On each motor of our balancing toy sits a part that drives the gear train and lets a sensor count the motor's turns. Heights are from the free end of the motor's shaft, which is knurled, 2 mm thick and 9 long; the motor's boss begins at 7.4.

It drives a PA6 crown gear, module 0.5, 32 teeth, at 3.2 to 1. Those teeth cross the shaft's side from 1.3 to 2.5 up, and the gear's rim ends at 2.6. An optical fork with a 3 mm gap is centred at 4.5; its arms begin 7.2 mm from the shaft's axis and its floor lies at 10.2. The second motor, with the same part, stands 21.8 mm away, and midway between the two shafts stands a rib of the case, 1.4 mm thick.

The motor turns 46 times for each turn of a 56 mm wheel, and the loop wants floor travel to 0.1 mm from two channels. Stall 0.0023 N m, 11,000 rpm.

Pinion and slotted disc are one acetal moulding, so the disc can't slip against the teeth, and acetal runs well on the PA6 crown gear. The acetal must be black, coloured with carbon black, since plain acetal lets the fork's infrared light through the lands.

The ratio gives 10 teeth. They are 4 mm long and shifted outward by 0.3 module to keep their roots thick. Twelve slots read by two channels make 48 edges a turn. Over one wheel turn that is 48 × 46 = 2,208, or 176 / 2,208 = 0.08 mm of floor.

The disc is 19.2 mm across. It stays 0.6 mm off the fork's floor, 0.6 mm off the case's rib and 2.6 mm from the other disc. At 1 mm thick it has 1 mm of air on each side. The slots are 2.2 mm deep, and at the middle of their depth as wide as the lands between them, for even pulses.

The 1.96 mm bore presses on the shaft over nearly all of its 6.5 mm of length, including a short sleeve that ends 0.9 mm from the motor's boss.

The part in CadQuery (millimetres):

```python
"""Encoder pinion. The motor's pinion and its slotted encoder disc in one."""

import math
import cadquery as cq

GAP = 0.1  # added to the sleeve's radius
WALL = 1.5
LEAD_IN = 0.3
GEAR_M, PRESSURE, SHIFT, BACKLASH = 0.5, math.radians(20), 0.3, 0.1
PINION_N = 10
SLEEVE_D = 3.9
PINION_L, PINION_BORE, DISC_D, DISC_T, DISC_SLOTS, DISC_SLOT_L = 4, 1.96, 19.2, 1, 12, 2.2


def involute(angle):
    return math.tan(angle) - angle


def half_tooth(teeth, shift, radius):
    """Half the angle that a tooth takes at this radius."""
    base = GEAR_M * teeth / 2 * math.cos(PRESSURE)
    thick = GEAR_M * (math.pi / 2 + 2 * shift * math.tan(PRESSURE)) - BACKLASH / 2
    return thick / (GEAR_M * teeth) + involute(PRESSURE) - involute(math.acos(min(base / radius, 1)))


def gear(teeth, z):
    """Involute teeth. A pinion is shifted outward and has a gap on the X axis; a wheel is shifted inward and has a tooth there."""
    pinion = teeth == PINION_N
    shift, pitch = SHIFT if pinion else -SHIFT, GEAR_M * teeth / 2
    root, tip = pitch + GEAR_M * (shift - 1.25), pitch + GEAR_M * (shift + (0.9 if pinion else 1))
    foot = max(root, pitch * math.cos(PRESSURE))
    middle = (2 * foot + tip) / 3

    def at(tooth, side, radius):
        angle = (tooth + pinion / 2) * 2 * math.pi / teeth + side * half_tooth(teeth, shift, radius)
        return radius * math.cos(angle), radius * math.sin(angle)

    outline = cq.Workplane("XY", origin=(0, 0, z)).moveTo(*at(0, -1, root))
    for k in range(teeth):
        if k > 0:
            outline = outline.lineTo(*at(k, -1, root))
        if foot > root:
            outline = outline.lineTo(*at(k, -1, foot))
        outline = (
            outline.threePointArc(at(k, -1, middle), at(k, -1, tip))
            .lineTo(*at(k, 1, tip))
            .threePointArc(at(k, 1, middle), at(k, 1, foot))
        )
        if foot > root:
            outline = outline.lineTo(*at(k, 1, root))
    return outline.close()


disc = (
    cq.Workplane("XY", origin=(0, 0, PINION_L))
    .circle(DISC_D / 2)
    .extrude(DISC_T)
    .polarArray(DISC_D / 2, 0, 360, DISC_SLOTS)
    .rect(2 * DISC_SLOT_L, math.pi * (DISC_D - DISC_SLOT_L) / DISC_SLOTS / 2)
    .cutBlind(DISC_T)
)
sleeve = cq.Workplane("XY", origin=(0, 0, PINION_L + DISC_T)).circle(SLEEVE_D / 2 + GAP).extrude(WALL)

result = (
    gear(PINION_N, 0)
    .extrude(PINION_L)
    .union(disc)
    .union(sleeve)
    .faces(">Z")
    .workplane(origin=(0, 0, 0))
    .hole(PINION_BORE)
    .faces(">Z")
    .edges(cq.selectors.RadiusNthSelector(0))
    .chamfer(LEAD_IN)
)
```
